Users of a bench centrifuge change its rotors without tools, and this part clamps the rotor by hand and also holds the rotor's cover down at 12,000 rpm. Measured upward from the rotor's flat clamping face, a ring of 15 to 23 mm diameter, an M12 x 1.75 stud is threaded from 2 to 12 mm; the cover has a round 22 mm hole whose upper edge lies at 13.5 mm, goes on any way round and should pull off with about 15 N; the housing lid lies at 21 mm, and 3 mm must stay free below it. The spindle turns anticlockwise seen from above, the hand gives up to 400 N mm, the part is washed in mild detergent, and 4,000 are needed a year.

Clamp and cover catch share one acetal moulding, because acetal springs well. The M12 thread is right-handed, so a rotor that lags the spindle tightens it.

Two fingers, 1.5 mm thick, rise from a 2 mm flange. Their barbs reach 11.6 mm from the axis, 0.6 mm beyond the edge of the cover's hole. Over about 12 mm of finger that strains the plastic by 1.5% (3 x 1.2 x 0.6 / 12², with the curved section's edge 1.2 mm from its centre), which acetal stands repeatedly. The barbs' undersides slope, so a straight pull pushes the fingers in. With the cover seated they stay bent by 0.12 mm, which takes up play, and speed presses them outward.

The flange, 21.6 mm across, ends inside the barbs, so the mould can form their undersides from below without slides. Six ribs between the fingers give finger and thumb a grip. The fingers end 3.5 mm under the lid.

The part in build123d (millimetres):

```python
"""Rotor nut. Clamps either rotor on the spindle. Its underside lies at z = 9, on the rotor's clamping face, so heights here are 9 mm more than those measured from that face. The motor runs anticlockwise, so a lagging rotor tightens it, and speed spreads its fingers over the cover."""

import math
from build123d import *

DRAFT = 1
STUD_D = 12
STUD_Z = 11
NUT_Z = 9
NUT_R, NUT_T, NUT_TOP, FINGER_R, FINGER_T, FINGER_W, FINGER_H = 8, 2, 22, 10.8, 1.5, 7, 26.5
BARB, BARB_PRELOAD, BARB_ANGLE, FINGER_TAPER = 0.6, 0.12, 35, 3
GRIP_BORE = 11
GRIP_Z = 22.5
UP = (Align.CENTER, Align.CENTER, Align.MIN)
FROM_BELOW = (180, 0, 0)


def lean(height, angle=DRAFT):
    return height * math.tan(math.radians(angle))


def turned(*points):
    """A profile of (radius, height) revolved about z."""
    with BuildPart() as body:
        with BuildSketch(Plane.XZ):
            Polygon(*points, align=None)
        revolve(axis=Axis.Z)
    return body.part


def post(diameter, top, bottom):
    return turned((0, bottom), (diameter / 2 + lean(top - bottom), bottom), (diameter / 2, top), (0, top))


def barb_z(radius):
    """The height of the barbs' sloping underside, which bears on the cover's lip."""
    return GRIP_Z + lean(radius - GRIP_BORE - BARB_PRELOAD, 90 - BARB_ANGLE)


def finger_band():
    with BuildPart() as band:
        with BuildSketch(Plane.XY.offset(NUT_Z)):
            Rectangle(FINGER_W, 3 * FINGER_R)
        extrude(amount=FINGER_H, taper=FINGER_TAPER)
    return band.part


root, inner, neck, crest = NUT_Z + NUT_T, FINGER_R - FINGER_T, FINGER_R + 0.1, GRIP_BORE + BARB
peak = barb_z(crest)
with BuildPart() as nut:
    add(turned((inner, root), (FINGER_R, root), (neck, barb_z(neck)), (crest, peak), (crest, peak + 0.3), (neck - 0.2, peak + 2.3), (neck - 0.3, FINGER_H), (inner + 0.3, FINGER_H)))
    add(finger_band(), mode=Mode.INTERSECT)
    with Locations((0, 0, NUT_Z)):
        Cylinder(FINGER_R, NUT_T, align=UP)
    add(post(2 * NUT_R, NUT_TOP, root))
    with BuildSketch(Plane.XY.offset(root)):  # ribs for finger and thumb
        with PolarLocations(0, 2), PolarLocations(FINGER_R - 2.1, 3, -35, 105):
            SlotOverall(4, 1.8)
    extrude(amount=NUT_TOP - 1 - root, taper=DRAFT)
    with Locations(Location((0, 0, NUT_Z), FROM_BELOW)):
        CounterBoreHole(STUD_D / 2, STUD_D / 2 + 0.3, STUD_Z - NUT_Z)

result = nut.part
```
